Please design the body of a tether hook that carries a small satellite on a spacewalk. Pull: 220 N between a 19 mm strap at the tail and a 19 mm webbing loop in the bow. It is held in gloves, in vacuum. One a year.

Positions: x from the tail end, y from the line of pull, the gate on the negative side.

- Gate: 5 mm pin at (34, -18), knuckle 7 mm thick. It swings 12° inward. Its tip, a tongue 3.6 mm thick, shuts at x 201 to 209, y -26 to -20.5, and may arrive 2 mm off to either side; its leading edge is bevelled 1.3 mm a side. Its post, 3.6 mm thick at the top, reaches y 0.5 at x 112 to 120.5, and swings about 3.4 mm into the spine as the gate opens.
- Gate spring: 8.4 by 28 mm, pushing on the gate 10 mm from its pin. Its axis runs from (41.2, -11) on the gate to (20.4, 7.7) in the body.
- Lock lever: 5 mm pin at (110.5, 35). It straddles the body with a 12.4 mm channel.
- Lock finger: 5 mm thick, swinging with the lever. It reaches y 0 near x 117, and its toe comes to rest at y 24.5, x 128 to 133.
- Lever spring: 8 by 24 mm, at x 84, its foot at y 19.5.

The gate side has to open, so the far side carries the pull alone, in bending. That calls for 7075-T6, faced to 12 mm from 15 mm plate and then profiled, which leaves the lever 0.2 mm a side. Plate of 12 mm used as rolled can be about 0.5 mm over, and the lever would bind on it.

The spine is 10 mm deep. Beside the lever spring's bore only 5 mm of that is solid: 220 N × 18 mm × 6.5 mm/456 mm⁴ ≈ 56 MPa, far below yield. The tail's slot is 10 by 30 mm for the strap, and its wall thins to about 2.4 mm at one corner, so the hook gets a proof pull.

Slots milled from the edges take the moving pieces: 7.2 mm for the knuckle, 5.4 mm for the finger and the gate's post. The finger's slot has a floor at y 24.5 where the toe rests. The nose has a 5.4 mm slot, which leaves the tongue 0.9 mm a side; with its bevel it finds the slot from 2.2 mm off.

The bow is scalloped about 3 mm deep on both faces where the webbing bears. The gate spring's bore is drilled on an angle plate. Tumbling then dulls the edges for gloves, before anodising.

The part in FreeCAD (millimetres):

```python
"""Hook frame."""

from math import radians, sin, tan

import FreeCAD as App
import Part
from FreeCAD import Vector

HOOK_T = 12
HOOK_EDGE = 0.5
SLOT_W = 5.4
GATE_PIVOT, LEVER_PIVOT = (34, -18), (110.5, 35)
SPINE_IN = 14.5
THROAT = 21
SPINE_TOP = 24.5
GATE_OUT = -27.5
NOSE_X = 201
HOOK_OUTLINE = [(0, -14, 5), (17, GATE_OUT, 6), (43.5, GATE_OUT, 9), (43.5, -14.5, 9), (38, -6.5, 15), (38, SPINE_IN, 15), (133, SPINE_IN, 5),
                (143, THROAT, 6), (245, THROAT, 20), (245, -20, 20), (NOSE_X, -20, 1.5), (NOSE_X, -30, 1.5), (256.5, -30, 30), (256.5, 32, 30),
                (120, 32, 4), (114, 42, 6), (103.5, 42, 7), (103.5, SPINE_TOP, 4), (12, SPINE_TOP, 5), (0, 11.5, 8)]
TAIL_SLOT, TAIL_SLOT_AT, TAIL_SLOT_R = (10, 30), (8.8, -0.5), 4
TAIL_HOLE, TAIL_HOLE_AT = 10.5, (29, 15)
FORK_X = (25, 48)
FORK_FLOOR = -6
FORK_W = 7.2
FINGER_SLOT, TOE_SLOT_X = (99, 128), 137
NOSE_FLOOR, NOSE_SLOT_X, NOSE_SLOT_R = -26, 210, 12.5
FLUTE_X, FLUTE_DEPTH = (171, 203), 3
SCALLOP_AT, SCALLOP_R, SCALLOP_SLOPE, SCALLOP_DEPTH = (225, 0.5), 25.5, 30, 4
PIN_D = 5
LEVER_TOP = 45
LEVER_WEB = 42.5
GATE_SPRING = dict(wire=1.6, outer=8.4, active_coils=12, free_length=33, fitted_length=28)  # 76 N and 440 MPa shut, 108 N and 630 MPa open
GATE_SPRING_ARM, GATE_SPRING_BACK, GATE_SPRING_TURN, GATE_SPRING_HOLE, GATE_SPRING_ENTRY = 10, 0.7, 48, 9, 8
LEVER_SPRING = dict(wire=0.8, outer=8, active_coils=13, free_length=33, fitted_length=24)  # 7 to 10 N
LEVER_SPRING_X, LEVER_SPRING_HOLE, LEVER_SPRING_SEAT = 84, 9, 1
LEVER_SPRING_FOOT = LEVER_WEB + LEVER_SPRING_SEAT - LEVER_SPRING["fitted_length"]


def outline(corners):
    """A face through corners (x, y, radius)."""
    points = [Vector(x, y, 0) for x, y, radius in corners]
    arcs = []
    for i, (x, y, radius) in enumerate(corners):
        corner = points[i]
        back = (points[i - 1] - corner).normalize()
        ahead = (points[(i + 1) % len(points)] - corner).normalize()
        half = back.getAngle(ahead) / 2
        inward = (back + ahead).normalize()
        reach = radius / tan(half)
        arcs.append((corner + back * reach, corner + inward * (radius / sin(half) - radius), corner + ahead * reach))
    edges = []
    for i, (start, middle, end) in enumerate(arcs):
        edges.append(Part.LineSegment(arcs[i - 1][2], start).toShape())
        edges.append(Part.Arc(start, middle, end).toShape())
    return Part.Face(Part.Wire(edges))


def slot(x0, x1, radius, depth):
    """A round-ended bar along x, its end centres at x0 and x1, standing on XY."""
    a, b = Vector(x0, -radius, 0), Vector(x1, -radius, 0)
    c, d = Vector(x1, radius, 0), Vector(x0, radius, 0)
    edges = [Part.LineSegment(a, b), Part.Arc(b, Vector(x1 + radius, 0, 0), c),
             Part.LineSegment(c, d), Part.Arc(d, Vector(x0 - radius, 0, 0), a)]
    return Part.Face(Part.Wire([e.toShape() for e in edges])).extrude(Vector(0, 0, depth))


def both_faces(part):
    """The edges of a plate's top and bottom faces."""
    return [e for e in part.Edges if abs(abs(e.CenterOfMass.z) - HOOK_T / 2) < 1e-6]


GATE_SPRING_SEAT = (App.Placement(Vector(*GATE_PIVOT, 0), App.Rotation(Vector(0, 0, 1), GATE_SPRING_TURN))
                    * App.Placement(Vector(GATE_SPRING_ARM, -GATE_SPRING_BACK, 0), App.Rotation(Vector(1, 0, 0), -90)))

hook = outline(HOOK_OUTLINE).extrude(Vector(0, 0, HOOK_T))
(tail_x, tail_y), (tail_w, tail_h) = TAIL_SLOT_AT, TAIL_SLOT
tail_slot = outline([(tail_x + sx * tail_w / 2, tail_y + sy * tail_h / 2, TAIL_SLOT_R)
                     for sx, sy in ((-1, -1), (1, -1), (1, 1), (-1, 1))])
hook = hook.cut(tail_slot.extrude(Vector(0, 0, HOOK_T)))
for at, diameter in ((TAIL_HOLE_AT, TAIL_HOLE), (GATE_PIVOT, PIN_D), (LEVER_PIVOT, PIN_D)):
    hook = hook.cut(Part.makeCylinder(diameter / 2, HOOK_T, Vector(*at, 0)))
hook = hook.translated(Vector(0, 0, -HOOK_T / 2))
hook = hook.makeChamfer(HOOK_EDGE, both_faces(hook))

# the gate's fork, the finger's slot and the rest for its toe
for (x0, x1), y0, y1, width in ((FORK_X, GATE_OUT, FORK_FLOOR, FORK_W), (FINGER_SLOT, SPINE_IN, LEVER_TOP, SLOT_W), ((FINGER_SLOT[0], TOE_SLOT_X), SPINE_TOP, LEVER_TOP, SLOT_W)):
    cutter = slot(x0 + width / 2, x1 - width / 2, width / 2, y1 - y0)
    cutter.Placement = App.Placement(Vector(0, y1, 0), App.Rotation(Vector(1, 0, 0), 90))
    hook = hook.cut(cutter)

# the gate's tip shuts into the nose
nose_slot = slot(NOSE_SLOT_X - 2 * NOSE_SLOT_R, NOSE_SLOT_X, NOSE_SLOT_R, SLOT_W)
hook = hook.cut(nose_slot.translated(Vector(0, NOSE_FLOOR + NOSE_SLOT_R, -SLOT_W / 2)))
# the flute inside the spine
flute = slot(FLUTE_X[0], FLUTE_X[1], NOSE_SLOT_R, SLOT_W)
hook = hook.cut(flute.translated(Vector(0, THROAT + FLUTE_DEPTH - NOSE_SLOT_R, -SLOT_W / 2)))

# the bow is scalloped on both faces where the webbing bears
scallop = Part.makeCone(SCALLOP_R, SCALLOP_R - SCALLOP_DEPTH / tan(radians(SCALLOP_SLOPE)), SCALLOP_DEPTH,
                        Vector(*SCALLOP_AT, HOOK_T / 2), Vector(0, 0, -1))
for over in (0, 180):
    hook = hook.cut(scallop.rotated(Vector(*SCALLOP_AT, 0), Vector(1, 0, 0), over))

# the spring's bore runs out through the fork's cheeks
gate_bore = Part.makeCylinder(GATE_SPRING_HOLE / 2, GATE_SPRING_ENTRY + GATE_SPRING["fitted_length"])
gate_bore.Placement = GATE_SPRING_SEAT * App.Placement(Vector(0, 0, -GATE_SPRING_ENTRY), App.Rotation())
hook = hook.cut(gate_bore)
hook = hook.cut(Part.makeCylinder(LEVER_SPRING_HOLE / 2, HOOK_T, Vector(LEVER_SPRING_X, LEVER_SPRING_FOOT, 0), Vector(0, 1, 0)))

result = hook.removeSplitter()
Part.show(result)
```
